The chassis of a wall-painting robot is a welded box of 10 mm steel plates, and this part closes it from below, between two upright sides whose inner faces are 220 mm apart. Measured from the point midway between them, under the drive axle and level with their lower edges, the sides run from 240 mm behind to 430 mm ahead; two cross plates stand on the part and are welded to it, one from 200 to 190 mm behind, the other from 320 to 330 mm ahead. It hangs 110 mm above rough site floors, must bear the whole machine (525 kg with paint, 5.15 kN) at its middle if it grounds, and must let wash water out; ten are made a year.

Grounding sets the thickness. I treat a strip 220 mm long and 220 mm wide as a beam resting on the two sides: 5,150 N × 220 / 4 = 283 N m. With 10 mm of plate, and a 16 mm hole taken out of the strip, that gives 83 MPa, a third of S235's yield. A 5 mm plate would reach about 333 MPa and bend. Mild steel welds to the neighbours without special care, and 10 mm is the stock that they are cut from.

The outline is a laser-cut rectangle, 630 × 220 mm. It runs 30 mm past the rear cross plate and 70 mm past the front one, so both can be welded from either side. It ends short of the side plates at both ends, where they shield its edges.

The 16 mm hole under the axle is the drain. The outer edges are broken by 0.3 mm, because hands meet all of them before welding, and the two end ones after it.

CAD program (FreeCAD, mm):

```python
"""Belly plate."""

import FreeCAD as App
import Part
from FreeCAD import Vector

EDGE_BREAK = 0.3  # on cut edges that a hand meets
PLATE = 10

FRAME_IN = 110
FRAME_REAR = -240
BELLY_FRONT = 400

belly = Part.makeBox(
    BELLY_FRONT - (FRAME_REAR + PLATE),
    2 * FRAME_IN,
    PLATE,
    Vector(FRAME_REAR + PLATE, -FRAME_IN, 0),
)
belly = belly.cut(Part.makeCylinder(16 / 2, PLATE))  # drain

# The cut edges of the outline, brushed on both skins
outline = [e for e in belly.Edges if len(e.Vertexes) == 2 and e.Length > 2 * PLATE and e.BoundBox.ZLength < 0.01]
belly = belly.makeChamfer(EDGE_BREAK, outline)

result = belly
Part.show(result)
```
